A motor's stator core is a stack of 0.35 mm sheets, which can't hold a thread. Eight bars along its back must take the threads instead.

- Each lies in a groove 30.3 mm wide, whose floor is 20 mm below the sheet covers, and runs the core's full 185 mm. A channel 4.5 mm deep and 14 mm wide runs below the groove's floor.
- Every second bar takes an M8 screw in each end, 12 mm below the outer face. The screws reach up to 18.9 mm in and pull with 15 kN.
- The top two take M12 eyebolts, 87 mm from the front end, with a 25 mm collar and a 22 mm shank. Together they lift 100 kg. Each stands in the middle of a window in the sheet cover, 30 mm wide and 50 mm long, with its length along the bar.
- The four at the sides take M5 cover screws, 44 and 141 mm from the front end. The sheet covers lie on the outer faces.
- Yearly need: 24,000.

At 24,000 a year, the bar should need little cutting. I saw it from bright flat bar of 30 x 20 mm, a stock size that drops into the groove with 0.3 mm of play. Mild steel S235 welds readily to the core along both sides. The ends are ground together with the core's, so that the brackets meet one flat face.

All eight bars carry every thread, so there is one piece to make and stock, though no place uses them all. The M8 threads are 23 mm deep, 4 mm more than the longest screw reaches. Their drillings end 26.75 mm in, well short of the first M5 hole at 44 mm.

The M12 thread goes right through. The eyebolt's collar sits on a flat milled 1 mm deep, which leaves 19 mm of thread, and the shank's last 3 mm stand in the channel below.

The model, in CadQuery:

```python
"""Tie bar. Welded along the core's back to take its threads; the outer face is y = 0"""

import cadquery as cq

HALF = 129
STATOR_L = 185
BOLT_R = 115
BAR_W = 30
BAR_T = 20
EYE_SEAT = 1
SHEET = 2
COVER_SCREWS_Z = (44, 141)
EYE_Z, WINDOW = 87, (30, 50, 2)
PITCH = {3: 0.5, 4: 0.7, 5: 0.8, 6: 1, 8: 1.25, 12: 1.75, 16: 2}
TAP_DRILL = {3: 2.5, 4: 3.3, 5: 4.2, 6: 5, 8: 6.8, 12: 10.2, 16: 14}
BAR_R = HALF - SHEET


def turned(*profile):
    """A solid about Z from the corners (r, z) of its section."""
    return cq.Workplane("XZ").polyline(profile).close().revolve(360, (0, 0, 0), (0, 1, 0))


def drill_depth(d, depth):
    return depth + 3 * PITCH[d]


def tapped(d, depth):
    """A blind thread, down from the origin."""
    core, end = TAP_DRILL[d] / 2, drill_depth(d, depth)
    return turned((0, 0), (d / 2, 0), (d / 2, -depth), (core, -depth), (core, -end), (0, -end))


BAR_BOLT_DEPTH, EYE_SEAT_L = 23, WINDOW[1] + 4

thread = tapped(8, BAR_BOLT_DEPTH)

result = (
    cq.Workplane("XY", origin=(0, -BAR_T, 0))
    .box(BAR_W, BAR_T, STATOR_L, centered=(True, False, False))
    .cut(cq.Workplane("XY", origin=(0, 0, EYE_Z)).box(BAR_W, 2 * EYE_SEAT, EYE_SEAT_L))
    .copyWorkplane(cq.Workplane("XZ"))
    .pushPoints([(0, EYE_Z)])
    .circle(12 / 2)
    .cutBlind(BAR_T)
    .pushPoints([(0, z) for z in COVER_SCREWS_Z])
    .circle(5 / 2)
    .cutBlind(BAR_T)
    .cut(thread.rotate((0, 0, 0), (1, 0, 0), 180).translate((0, BOLT_R - BAR_R, 0)))
    .cut(thread.translate((0, BOLT_R - BAR_R, STATOR_L)))
)
```
